A servo motor's resolver sits in an open room at the rear of the body. This piece closes the room and comes off for service.

Requirements, in mm from the shaft axis, y up:

- The housing's face is 66.3 wide, from 33.2 below the axis to 32.8 above. Its upper corners are clipped by 4 and its lower corners cut back to 21. Its flat rim is at least 2.6 wide.
- The room's walls are 30.3 to each side and below, and 28 above.
- Four M3 threads, 7.5 deep, at x ±28.3, y ±16.1. The screws have sealing heads, 5.5 across and 3 high, which must not stand out.
- Seal with a 1.2 cord in the rim; IP54 against dust and splashes.
- At least 5 free depth inside for lead loops; at most 15 added to the motor's length.
- Face at about 103 °C; no mechanical load.
- 5,000 a year.

With no load but 103 °C at its face, the cover can be plastic. Glass-filled PBT stands the heat and moulds the seal groove, bosses and ribs in one shot.

It is 10.3 long with a 2.8 end wall, which leaves 7.5 inside for the leads. At its rim it is 66.8 across, so it stands about 0.25 proud of the housing's tapered end at each side, and 0.6 on top. The rim is 3.4 wide and holds a groove 1.5 wide and 0.95 deep; the 1.2 cord is squeezed by 21% and the rim closes on solid plastic.

The screws stand inside the seal line, which is why they need sealing heads. They seat 3.5 above the rim, so an M3 x 10 enters 6.5 and its head stays sunk.

Four ribs end in tongues 2 high, 0.2 from the room's walls, which centre the cover before the screws go in. All walls have draft towards the parting line at the rim.

CAD program (FreeCAD, mm):

```python
"""Rear cover."""

import FreeCAD as App
import Part
from FreeCAD import Vector
from math import radians, sin, sqrt, tan

FRAME = 67
HALF = FRAME / 2
LENGTH = 115.8
SCALLOP, SCALLOP_R = 21.3, 5  # the corner reliefs that let a key reach the mounting bolts
GLAND_W = 1.5
GLAND_H = 0.95
COVER_Z = 105.5
REAR_CLIP = 4.5
ROOM_SIDE = 30.3
ROOM_TOP = 28
COVER_L, COVER_INSET, COVER_EDGE_R = LENGTH - COVER_Z, 0.1, 1
COVER_WALL, COVER_END_T, COVER_DRAFT = 3.4, 2.8, 0.8
COVER_SCREWS = [(sx * 28.3, sy * 16.1) for sx, sy in ((1, 1), (-1, 1), (-1, -1), (1, -1))]
COVER_SEAT = 3.5
COVER_BORE_D = 6.2
COVER_BOSS_D = 9.6
TONGUE_L, TONGUE_T, TONGUE_H = 5, 1.8, 2
TONGUES = [(0, ROOM_SIDE), (90, ROOM_TOP), (180, ROOM_SIDE), (270, ROOM_SIDE)]
M3_HOLE = 3.4


def figure(corners, z):
    """A closed outline at height z through corners (x, y, radius)."""
    points = [Vector(x, y, z) for x, y, _ in corners]
    arcs = []
    for i, (_, _, radius) in enumerate(corners):
        point = points[i]
        back = (points[i - 1] - point).normalize()
        ahead = (points[(i + 1) % len(points)] - point).normalize()
        half_angle = back.getAngle(ahead) / 2
        reach = radius / tan(half_angle)
        middle = (back + ahead).normalize() * (radius / sin(half_angle) - radius)
        arcs.append((point + back * reach, point + middle, point + ahead * reach))
    edges = []
    for i, arc in enumerate(arcs):
        edges.append(Part.Arc(*arc).toShape())
        edges.append(Part.LineSegment(arc[2], arcs[(i + 1) % len(arcs)][0]).toShape())
    return Part.Wire(edges)


def both_sides(right):
    """A whole outline from its right half, which runs from the bottom to the top."""
    return right + [(-x, *rest) for x, *rest in reversed(right)]


def scalloped_corner(inset, edge):
    """The lower right corner of the body."""
    side, wall = HALF - inset, SCALLOP - inset
    return [(wall, -side, edge), (wall, -wall, SCALLOP_R + inset), (side, -wall, edge)]


def rear_corners(inset, edge):
    """Rear housing and cover: scalloped below, full and clipped above."""
    side = HALF - inset
    clip = side - REAR_CLIP + inset * (2 - sqrt(2))
    return both_sides(scalloped_corner(inset, edge) + [(side, clip, edge), (clip, side, edge)])


def lean(length, angle):
    return length * tan(radians(angle))


def drafted_rear(inset, edge, wide, narrow, angle):
    """A prism that has the rear outline's size at z = wide, and tapers from there to z = narrow."""
    d = lean(abs(narrow - wide), angle)
    return Part.makeLoft([figure(rear_corners(inset, edge), wide),
                          figure(rear_corners(inset + d, edge - d), narrow)], True, True)


def drafted_disc(d, at, wide, narrow, angle):
    """A cone that has diameter d at z = wide, and tapers from there to z = narrow."""
    way = 1 if narrow > wide else -1
    height = abs(narrow - wide)
    return Part.makeCone(d / 2, d / 2 - lean(height, angle), height, Vector(*at, wide), Vector(0, 0, way))


def drafted_bar(root, tip, half, wide, narrow, angle):
    """A bar along x, from root to tip at z = wide, that tapers from there to z = narrow."""
    wires = []
    for z, d in ((wide, 0), (narrow, lean(abs(narrow - wide), angle))):
        x1, x2, y = root + d, tip - d, half - d
        wires.append(Part.makePolygon([Vector(x1, -y, z), Vector(x2, -y, z), Vector(x2, y, z),
                                       Vector(x1, y, z), Vector(x1, -y, z)]))
    return Part.makeLoft(wires, True, True)


def fillet_top(shape, z, radius):
    """Round the edges of the top face, at height z."""
    return shape.makeFillet(radius, [e for e in shape.Edges if e.CenterOfMass.z > z - 0.01])


def cover_seal_line(shift):
    """Inset and corner radius of the middle of the O-ring's groove in the cover's rim, or of a line that far inside it."""
    return COVER_INSET + COVER_WALL / 2 + shift, 2 - shift


def cover_holes():
    """Counterbore and hole of each cover screw."""
    holes = []
    for screw in COVER_SCREWS:
        bore_d = COVER_BORE_D + 2 * lean(COVER_L - COVER_SEAT, COVER_DRAFT)
        bore = drafted_disc(bore_d, screw, COVER_L, COVER_SEAT, COVER_DRAFT)
        holes.append(bore.fuse(drafted_disc(M3_HOLE, screw, COVER_SEAT, 0, COVER_DRAFT)))
    return holes


def cover_skin():
    skin = drafted_rear(COVER_INSET, COVER_EDGE_R + 0.4, 0, COVER_L, COVER_DRAFT)
    return fillet_top(skin, COVER_L, COVER_EDGE_R)


def cover_hollow():
    """The inside of the cover, round its four screw bosses and four ribs"""
    ceiling, half = COVER_L - COVER_END_T, TONGUE_T / 2
    hollow = drafted_rear(COVER_INSET + COVER_WALL, 1.5, 0, ceiling, COVER_DRAFT)
    hollow = fillet_top(hollow, ceiling, 1)
    for screw in COVER_SCREWS:
        hollow = hollow.cut(drafted_disc(COVER_BOSS_D + 0.3, screw, ceiling + 1, -1, COVER_DRAFT))
    for angle, wall in TONGUES:
        rib = drafted_bar(wall - TONGUE_L, HALF, half, ceiling + 1, -1, COVER_DRAFT)
        hollow = hollow.cut(rib.rotated(Vector(0, 0, 0), Vector(0, 0, 1), angle))
    return hollow


def cover_tongues():
    """The ribs end in tongues that centre the cover in the housing"""
    half = TONGUE_T / 2 - 0.2
    tongues = []
    for angle, wall in TONGUES:
        root, tip = wall - TONGUE_L + 0.4, wall - 0.2
        tongue = drafted_bar(root, tip, half, 0, -TONGUE_H, 5)
        tongues.append(tongue.rotated(Vector(0, 0, 0), Vector(0, 0, 1), angle))
    return tongues


def cover_groove():
    outer = drafted_rear(*cover_seal_line(-GLAND_W / 2), 0, GLAND_H, COVER_DRAFT)
    inner = drafted_rear(*cover_seal_line(GLAND_W / 2), GLAND_H, 0, COVER_DRAFT)
    return outer.cut(inner)


cover = cover_skin().cut(cover_hollow())
cover = cover.multiFuse(cover_tongues()).removeSplitter()
cover = cover.cut(cover_groove())
for hole in cover_holes():
    cover = cover.cut(hole)

result = cover.removeSplitter()
Part.show(result)
```
